A turntable's spindle runs in two 608 bearings, 22 mm outside and 7 mm wide, and this housing holds them in line under the frame's top plate. A 38 mm spacer on the spindle keeps their inner rings apart. Heights count from the plate's underside: the upper bearing's top is at 0 and the lower one's bottom at -52; above the upper bearing come 2.2 mm of spring washer and shim and a DIN 472 22 × 1 circlip; the plate is 6 mm thick with a 28 mm hole and four M4 threads evenly spaced on a 37 mm circle, and nothing may stand above it. Under the plate, the motor's side stands 23.85 mm from the spindle's axis. The washer presses down with 30 N, the table adds 16 N and the gear 20 N sideways at a height of +14; the room is dry, and one housing is made a year.

Two bearings in two separate plates would have to be lined up. In one 22 mm bore, turned to H7 in one chucking, they line up by themselves, and the upper outer ring can slide under the washer's push. The same chucking cuts the 27.95 mm spigot and the flange's face, so the spindle stands square to the plate.

Washer and table both press downward, so the bore ends in a lip 3 mm thick. Its 19 mm opening catches 1.5 mm of the lower outer ring and stays clear of the inner one. The circlip's groove, 23 mm across and 1.1 wide, ends at +3.2, where the ring sits under load. Above it 2.8 mm of metal remains.

The barrel is 28 mm, a 3 mm wall, in 6061. The 46 mm flange is 5 mm thick, so M4 × 10 screws from below reach 5 mm into the plate. Their 7 mm heads clear the barrel by 1 mm, and the flange clears the motor by 0.85 mm.

The model, in FreeCAD:

```python
"""Bearing seat. z = 0 is its lower end, 55 mm below the plate's underside; TOP_Z, BEARING_TOP, BEARING_BOTTOM and BORE_CLIP_Z count from the bench."""

import math
import FreeCAD as App
import Part
from FreeCAD import Vector

LEAD_IN = 0.5  # chamfer on bores, spigots and shaft ends
SLIP = 0.05  # play of a sliding fit, taken off the shaft
CLEAR = {3: 3.4, 4: 4.5, 5: 5.5}  # clearance holes
BOX_H = 100
CARD = 2
TOP_T = 6
TOP_Z = BOX_H - CARD - TOP_T
BEARING_D = 22
BEARING_W = 7
BEARING_PITCH = 45
BEARING_TOP = 92
BEARING_BOTTOM = BEARING_TOP - BEARING_PITCH - BEARING_W
WAVE_H = 1.2
SHIM_T = 1
SEAT_D, SEAT_LIP, SEAT_LIP_D, SEAT_FLANGE_D, SEAT_FLANGE_T, SEAT_PCD = 28, 3, 19, 46, 5, 37
SEAT_H = TOP_Z + TOP_T - BEARING_BOTTOM + SEAT_LIP
BORE_GROOVE = (23, 1.1)
BORE_CLIP_T = 1
BORE_CLIP_Z = BEARING_TOP + WAVE_H + SHIM_T
BORE_GROOVE_Z = BORE_CLIP_Z + BORE_CLIP_T - BORE_GROOVE[1] - BEARING_BOTTOM + SEAT_LIP  # from the seat's lower end


def polar(radius, angle):
    return radius * math.cos(math.radians(angle)), radius * math.sin(math.radians(angle))


def turned(outline):
    """A half section of (radius, z) points, to be revolved about Z."""
    points = [Vector(x, 0, z) for x, z in outline]
    return Part.Face(Part.makePolygon(points + points[:1]))


SEAT_HOLES = [polar(SEAT_PCD / 2, a) for a in (45, 135, 225, 315)]

r, R, flange, groove = BEARING_D / 2, SEAT_D / 2, SEAT_FLANGE_D / 2, BORE_GROOVE[0] / 2
face, clip, spigot = SEAT_H - TOP_T, BORE_GROOVE_Z, (SEAT_D - SLIP) / 2
section = turned([(SEAT_LIP_D / 2, 0), (R - LEAD_IN, 0), (R, LEAD_IN), (R, face - SEAT_FLANGE_T), (flange, face - SEAT_FLANGE_T), (flange, face), (spigot, face),
                  (spigot, SEAT_H - LEAD_IN), (spigot - LEAD_IN, SEAT_H), (r + LEAD_IN, SEAT_H), (r, SEAT_H - LEAD_IN), (r, clip + BORE_GROOVE[1]),
                  (groove, clip + BORE_GROOVE[1]), (groove, clip), (r, clip), (r, SEAT_LIP), (SEAT_LIP_D / 2, SEAT_LIP)])
seat = section.revolve(Vector(0, 0, 0), Vector(0, 0, 1), 360)
for x, y in SEAT_HOLES:
    seat = seat.cut(Part.makeCylinder(CLEAR[4] / 2, SEAT_H, Vector(x, y, 0)))

result = seat
Part.show(result)
```
